A shoulder servo is screwed to the inside of a torso frame, and the free side of its rear ledge needs something for the screws to pull against.

- Datum: the servo's shaft axis. The ledge runs from 21.8 to 27 mm behind it, is 20 mm wide and 22 mm thick.
- Two through holes of 2.2 mm, 16 mm apart, 24.5 behind the shaft.
- In front of the ledge the motor section ends at 21.8 and stands 1.5 mm higher.
- The M2 x 26 screws come from outside, through 1.5 mm of frame and the ledge.
- Inside the torso there is no room for a spanner, and nothing may stand higher than the motor section except the screw tips.
- The servo stalls at 0.5 N m.
- Two per robot, 200 a year.

Loose nuts would need holding inside the shoulder frame, so one small tapped plate replaces both. It is laser-cut from 1.5 mm 5052-H32, which makes it level with the motor section.

At 21 x 4.9 mm it covers the ledge. Its long edge sits 0.3 mm behind the step of the motor section. Seen from the screw heads with the servo's tail down, the right-hand screw goes in first: it turns the plate against the step, which stops it within about 1°. The left-hand screw, started first, would swing the plate about 13° the other way before its corner caught, and leave the second hole 3.6 mm off.

Frame, ledge and plate add up to 25 mm, so a 26 mm screw fills the whole thread and stands 1 mm proud. The thread is only 1.5 mm long, but shears at about 7.5 mm² × 120 MPa = 900 N. That is above the 640 N proof load of an M2 screw, so the screw gives first.

The model, in FreeCAD:

```python
"""Nut plate."""

import FreeCAD as App
import Part
from FreeCAD import Vector

T = 1.5  # sheet thickness
M2 = 2
SERVO_TAIL = 27
LEDGE_Y, LEDGE_X = 24.5, 8  # two through holes
WIDE = 10.5  # half the plate's length
HOLD_FROM = 22.1


def corners(level):
    """The two screw holes at one end of a servo."""
    return [(-LEDGE_X, level), (LEDGE_X, level)]


hole = M2

plate = Part.makeBox(2 * WIDE, SERVO_TAIL - HOLD_FROM, T, Vector(-WIDE, -SERVO_TAIL, 0))
plate = plate.makeFillet(1, [e for e in plate.Edges if e.BoundBox.ZLength > T / 2])
for x, y in corners(-LEDGE_Y):
    plate = plate.cut(Part.makeCylinder(hole / 2, T + 2, Vector(x, y, -1)))

result = plate
Part.show(result)
```
